This base carries a robot's electronics and docks onto its deck; people also lift the 27.5 kg robot by its edge. Datum: tower axis and deck top, x right, y rearward.

Deck supports end at z 5.3: M5 threads at (±62.5,-13), plain rests at (±20,85). Handles at radius 198, 40° either side of the rear, have M5 threads at z -37.5, up to 0.8 mm out of place. The deck's docking socket, 46 x 11, stands up through the base at (0,66), to z 7.

M3 fixings: circuit board (91,30), (130,47), (166,48), (122,134), (45,134), (-17,134), (30,62); computer (-69,22), (-145,40), (-44,131), (-110,146); connector panels (±80,28), (±179,51); cover pillars (±40.3,6). The cover's wall, inner radius 203.5, is also screwed at the rear and 50° either side, z 17. Air must enter below (±100,85).

The tower is an equilateral triangle in plan, with one corner to the rear. Its rear faces, with rivets, lie 30 mm from its axis, and its rounded corners reach 50.5 mm. 300 yearly.

Nearly everything here is a hole in one plane, so I laser-cut a single 1.52 mm stainless sheet and fold the few features that leave it. The cut edges are broken with a brush, as hands hold them.

A notch, 30.6 mm from the axis, clears the tower and is open to the front. Beside it, two ears reach forward to the front M5 supports. At the rear, two stays 24 mm wide fold down over the outside of the handles. When someone lifts by the edge, the load goes through ears and stays, and not through the docking plug. A stay that takes 150 N has (24 - 6.6) × 1.52 = 26 mm² beside its hole, about 6 MPa. The hole is 6.6 mm for an M5 screw, to take up the handles' error.

Bending counts for more than this pull. The stay pulls 4.3 mm outside the line where it leaves the sheet: 150 × 4.3 / (24 × 1.52² / 6) is about 70 MPa, a third of the 205 MPa at which 304 yields. The bare sheet is too weak, though. Half the robot's weight, 135 N, on a hand near a front corner acts 90 mm outside the line from ear to stay, where the slots leave about 103 mm of sheet: 135 × 90 / (103 × 1.52² / 6) is about 306 MPa. The cover's nylon wall, 2.5 mm thick and over 50 mm high, stands on this edge and takes the bending: 135 × 90 / (2.5 × 50² / 6) is about 12 MPa, and even damp nylon yields only near 40. So lift by the edge only with the cover screwed on.

Three tabs, 16 mm wide, fold up inside the cover's wall and hold clinch nuts for its side screws. Standoffs and panel nuts are clinched too, so no loose nuts are needed. Two groups of five slots, 3 x 44 mm, let in air.

The part in CadQuery (millimetres):

```python
"""Controller tray. z counts from the ground, with the deck's top at 187; bearings count from the front toward +x. Two ears in front are screwed to the deck, and two stays behind to the handles, so that the robot may be lifted by the controller's edge."""

import cadquery as cq
from math import cos, radians, sin, sqrt

THIN = 1.52
PLATE = 2.66
CLEAR = {3: 3.4, 4: 4.5, 5: 5.5, 6: 6.6}
SMALL_STANDOFF = 4.2
NUT_HOLE = {3: 4.2, 4: 5.4, 5: 6.4}
BAYS = (0, 120, 240)
DECK_TOP = 187
DECK_LOW = DECK_TOP - PLATE
HANDLE_R = 198
HANDLE_Z = (141, 158)
SHELL_R = 206
FACE_SWEEP = 13
NOTCH_IN, NOTCH_BACK, HORN = 30.6, 53, ((46, -36), (55, -33), 57.5)
SHELL_SCREW_BEARINGS, SHELL_SCREW_UP = (130, 180, 230), 10
TRAY_LOW = DECK_LOW + 8
TRAY_TOP = TRAY_LOW + THIN
TRAY_EDGE, TRAY_TAB_R, TRAY_TAB_W = 7.3, 203, 16
TRAY_FEET = [(-62.5, -13), (62.5, -13)]
STAY_TURN, STAY_W, STAY_SCREW_Z = 20, 24, sum(HANDLE_Z) / 2  # the tray's stays on the handles
STAY_BEARINGS = (BAYS[1] + STAY_TURN, BAYS[2] - STAY_TURN)
PILLARS = [(-40.3, 6), (40.3, 6)]
BOARD_HOLES = [(91, 30), (130, 47), (166, 48), (122, 134), (45, 134), (-17, 134), (30, 62)]
CARRIER_HOLES = [(-72, 6), (-150, 6), (-72, 118), (-140, 118)]
DOCK_Y = 66
DOCK = (46, 11)
PANEL_FOOT_X = 68
PANEL_SCREW_X = (84, 186)
PANEL_SCREW_Y = 9


def turned(point, angle):
    x, y = point
    return x * cos(radians(angle)) - y * sin(radians(angle)), x * sin(radians(angle)) + y * cos(radians(angle))


def both_sides(points):
    """A closed outline from its right half."""
    return [*points, *((-x, y) for x, y in reversed(points))]


TRAY_STANDOFFS = [*BOARD_HOLES, *(turned(p, -FACE_SWEEP) for p in CARRIER_HOLES)]


def on_face(x, ahead):
    """A point by the controller's right face: x along it from the robot's centre, ahead toward the front."""
    return turned((x, -ahead), FACE_SWEEP)


def by_tower(inradius, x=None, y=None):
    """A point on a line parallel to the tower's right rear face."""
    return (x, 2 * inradius - sqrt(3) * x) if y is None else ((2 * inradius - y) / sqrt(3), y)


def at_bearing(part, bearing):
    """Turn a part drawn along +x to its bearing."""
    return part.rotate((0, 0, 0), (0, 0, 1), bearing - 90)


def notch(start, width):
    """The gap in the tray's edge about a bent tab, drawn along +x."""
    return cq.Workplane("XY", origin=(start + 10, 0, TRAY_LOW)).rect(20, width).extrude(THIN)


tip_in, tip_out, _ = HORN
ear_x = PANEL_FOOT_X - 1
outline = [by_tower(NOTCH_IN, y=NOTCH_BACK), by_tower(NOTCH_IN, x=tip_in[0]), tip_in, tip_out, on_face(ear_x, 33), on_face(ear_x, TRAY_EDGE), on_face(240, TRAY_EDGE), (240, 240)]

root = TRAY_TAB_R - 2 * THIN
tab = (
    cq.Workplane("XZ")
    .moveTo(root - 2, TRAY_LOW)
    .hLineTo(root)
    .tangentArcPoint((2 * THIN, 2 * THIN))
    .vLineTo(TRAY_TOP + SHELL_SCREW_UP + 6)
    .hLine(-THIN)
    .vLineTo(TRAY_LOW + 2 * THIN)
    .tangentArcPoint((-THIN, -THIN))
    .hLineTo(root - 2)
    .close()
    .extrude(TRAY_TAB_W / 2, both=True)
    .cut(
        cq.Workplane("YZ", origin=(TRAY_TAB_R, 0, TRAY_TOP + SHELL_SCREW_UP))
        .circle(NUT_HOLE[3] / 2)
        .extrude(-THIN)
    )
)

stay_root = HANDLE_R - THIN - 2
stay = (
    cq.Workplane("XZ")
    .moveTo(stay_root, TRAY_LOW)
    .hLineTo(HANDLE_R - THIN)
    .tangentArcPoint((THIN, -THIN))
    .vLineTo(HANDLE_Z[0])
    .hLine(THIN)
    .vLineTo(TRAY_TOP - 2 * THIN)
    .tangentArcPoint((-2 * THIN, 2 * THIN))
    .hLineTo(stay_root)
    .close()
    .extrude(STAY_W / 2, both=True)
    .cut(
        cq.Workplane("YZ", origin=(HANDLE_R, 0, STAY_SCREW_Z))
        .circle(CLEAR[6] / 2)  # wide, for the tolerance of the weldment
        .extrude(THIN)
    )
)

base = cq.Workplane("XY", origin=(0, 0, TRAY_LOW))
holes = (
    base.pushPoints(TRAY_FEET)
    .circle(CLEAR[5] / 2)
    .pushPoints(PILLARS)
    .circle(CLEAR[3] / 2)
    .pushPoints(TRAY_STANDOFFS)
    .circle(SMALL_STANDOFF / 2)
    .pushPoints(both_sides([on_face(x, -PANEL_SCREW_Y) for x in PANEL_SCREW_X]))
    .circle(NUT_HOLE[3] / 2)
    .pushPoints([(x + 9 * i, 85) for x in (-100, 100) for i in range(-2, 3)])
    .slot2D(44, 3, 90)
    .extrude(THIN)
)
dock = (
    cq.Workplane("XY", origin=(0, DOCK_Y, TRAY_LOW))
    .rect(DOCK[0] + 1, DOCK[1] + 1)
    .extrude(THIN)
    .edges("|Z")
    .fillet(1)
)

tray = (
    cq.Workplane("XY", origin=(0, 0, TRAY_LOW))
    .polyline(both_sides(outline))
    .close()
    .extrude(THIN)
    .intersect(cq.Workplane("XY", origin=(0, 0, TRAY_LOW)).circle(SHELL_R - 0.4).extrude(THIN))
    .cut(holes)
    .cut(dock)
)
for bearing in SHELL_SCREW_BEARINGS:
    tray = tray.cut(at_bearing(notch(root - 2, TRAY_TAB_W + 4), bearing)).union(at_bearing(tab, bearing))
for bearing in STAY_BEARINGS:
    tray = tray.cut(at_bearing(notch(stay_root, STAY_W + 4), bearing)).union(at_bearing(stay, bearing))

result = tray
```
